- A spacer between a warm glue barrel and the aluminium plate that carries it. It should keep heat from the plate and the slide behind.
- Barrel side: a flat, 19.4 mm wide, from the barrel's top edge to 73 mm below it.
- Measured down from that edge, on the flat's middle line: M5 screws at 15 and 58 mm, 4 mm dowels at 6 and 67 mm. All pass through to the plate.
- The dowels are 20 mm long and sit 4 mm deep in the barrel; the plate takes them up to 6.5 mm deep and needs at least 4.
- The barrel reaches about 80 °C.
- About 50 N hangs on the joint, which must not creep loose.
- One per machine, 300 a year.

The dowels allow a gap of 9.5 to 12 mm, and I use 10 mm. Phenolic laminate stays hard at 80 °C under screw pressure, where a softer plastic would creep. At about 0.3 W/m·K, 1,260 mm² of it passes 0.3 × 0.00126 / 0.01 = 0.04 W/K. An aluminium spacer would pass some 20 W/K. The steel screws and dowels now carry more heat than the laminate does. The full 12 mm would save only a sixth of it all, and leave the dowels less hold in the plate.

It is milled from sheet stock, 19 x 71 mm with 3 mm corners, and so lies fully on the barrel's flat with 1 mm to spare at each end. Screw holes are 5.5 mm. The dowels' holes are 4.5 mm, because barrel and plate locate each other through the dowels and the laminate mustn't fight them. It needs no coat.

The model, in build123d:

```python
"""Heat break. The origin is the middle of its plate side, 36.5 mm below the barrel's top edge; y points up, z toward the barrel."""

import math
from build123d import *

COLUMN_Y = 336
MOTOR_W = -41
PLATE_T = 10
EAR_H = 18
STRIP_W0 = PLATE_T + 2
X_POSE = -63
X_FACE_Y = COLUMN_Y + STRIP_W0
Z_FACE_Y = X_FACE_Y - EAR_H + MOTOR_W
HEAD_T = 10
HEAD_Y = Z_FACE_Y - EAR_H - HEAD_T
BARREL_Z = 398
JACKET_FLAT = 30.5
BREAK_W, BREAK_L, BREAK_T = 19, 71, 10  # heat break
BARREL_SCREW_ZS = (-15, -58)
BARREL_DOWEL_ZS = (-6, -67)
BARREL_Y = HEAD_Y - BREAK_T - JACKET_FLAT
CLEARANCE = {3: 3.4, 4: 4.5, 5: 5.5, 6: 6.6, 10: 11}
POINT = math.tan(math.radians(20))
CUT = Mode.SUBTRACT


def facing(way, points):
    """Places at the points, with z along way."""
    return [Plane(p, (0, 1, 0) if abs(way[0]) > 0.5 else (1, 0, 0), way).location for p in points]


def within(frame, places):
    return [frame * p for p in places]


def own(at, places):
    """The places in the coordinates of the piece that stands at at."""
    return within(at.inverse(), places)


def raised(places, by):
    return [p * Pos(0, 0, by) for p in places]


BARREL_AT = Pos(X_POSE, BARREL_Y, BARREL_Z)
BREAK_AT = Plane((X_POSE, HEAD_Y, BARREL_Z + sum(BARREL_SCREW_ZS) / 2), (1, 0, 0), (0, -1, 0)).location
BARREL_SCREWS, BARREL_DOWELS = (facing((0, 1, 0), [(0, JACKET_FLAT, z) for z in zs]) for zs in (BARREL_SCREW_ZS, BARREL_DOWEL_ZS))


def turned(profile):
    """A round solid from its (radius, z) outline."""
    return Solid.revolve(Face(Wire.make_polygon([(r, 0, z) for r, z in profile])), 360, Axis.Z)


def sunk(places, profile):
    with Locations(*places):
        add(turned(profile), mode=CUT)


def drilled(places, d, depth, blind=False):
    sunk(places, [(0, 0), (d / 2, 0), (d / 2, -depth), (0, -depth - blind * d / 2 * POINT)])


def cleared(places, size, thickness):
    """Clearance holes from the joint face toward the head."""
    drilled(raised(places, thickness), CLEARANCE[size], thickness)


with BuildPart() as p:
    with BuildSketch():
        RectangleRounded(BREAK_W, BREAK_L, 3)
    extrude(amount=BREAK_T)
    cleared(own(BREAK_AT, within(BARREL_AT, BARREL_SCREWS)), 5, BREAK_T)
    cleared(own(BREAK_AT, within(BARREL_AT, BARREL_DOWELS)), 4, BREAK_T)

result = p.part
```
